The user of a black rotary battery switch must see at a glance where the knob stands. This part carries the position marks.

- It lies on the flat front of a round collar, between a raised bead of 21 mm radius and the collar's edge at 26 mm.
- The knob's skirt, 22 mm in radius, turns 2.4 mm above that face and hides what lies under it.
- Marks are needed where the knob's pointer stands at off, at on (90° clockwise from off) and where the knob comes out (30° anticlockwise from off).
- Marks must not wear off in damp, salty air or under wiping.
- 100,000 a year.

White polyester film gives the strongest contrast on a black collar and resists damp. It is 0.25 mm thick with the clear film over its print, self-adhesive and die cut, so it clears the turning knob by more than 2 mm.

The ring runs from 21.3 to 25.5 mm radius. The bead centres it with 0.3 mm of play, and 3.5 mm of its width shows outside the knob's skirt. A ring as large as the collar, pushed over by that play, would overhang the edge by 0.3 mm, where wiping can lift it. At 25.5 mm it stays at least 0.2 mm inside the edge.

The marks are three triangular notches in the outer edge, 2 mm wide and 1.5 mm deep, at on, off and the removal position. The black collar shows through them. As they are cut and not printed, they cannot rub off, and the same die stroke makes them in the right place relative to each other.

The three notches look alike, so alone they would show that the knob stands at a position but not which one, and a user could take a live circuit for a dead one. A black I therefore stands beside the on notch and a black O beside the off notch, each 8° clockwise of its notch, which keeps the O away from the removal position. They are 2.5 mm high, from 22.5 to 25 mm radius. That leaves 0.5 mm to the skirt, more than the ring's play, so from the front they always show whole. They are printed on the white film under a clear one, where wiping cannot reach them.

The part in FreeCAD (millimetres):

```python
"""Dial ring."""

import FreeCAD as App
import Part
from FreeCAD import Vector

PLAY = 0.15
FILM = 0.25
ON, OFF, REMOVE = -90, 0, 30  # knob angles
COLLAR_R = 26
BEAD_R = 21
MARK_W = 2
MARK_L = 1.5
MARGIN = 0.5  # inside the collar's edge, more than the play on the bead
DIAL_R, DIAL_BORE_R = COLLAR_R - MARGIN, BEAD_R + 2 * PLAY

ring = Part.makeCylinder(DIAL_R, FILM).cut(Part.makeCylinder(DIAL_BORE_R, FILM))

# position ticks, their flanks run on past the rim
# the I and O beside them are printed and have no shape here
tick = Part.Face(Part.makePolygon([
    Vector(-DIAL_R - MARK_L, -MARK_W, 0),
    Vector(-DIAL_R + MARK_L, 0, 0),
    Vector(-DIAL_R - MARK_L, MARK_W, 0),
    Vector(-DIAL_R - MARK_L, -MARK_W, 0),
])).extrude(Vector(0, 0, FILM))
for angle in (ON, OFF, REMOVE):
    ring = ring.cut(tick.rotated(Vector(0, 0, 0), Vector(0, 0, 1), angle))

result = ring.removeSplitter()
Part.show(result)
```
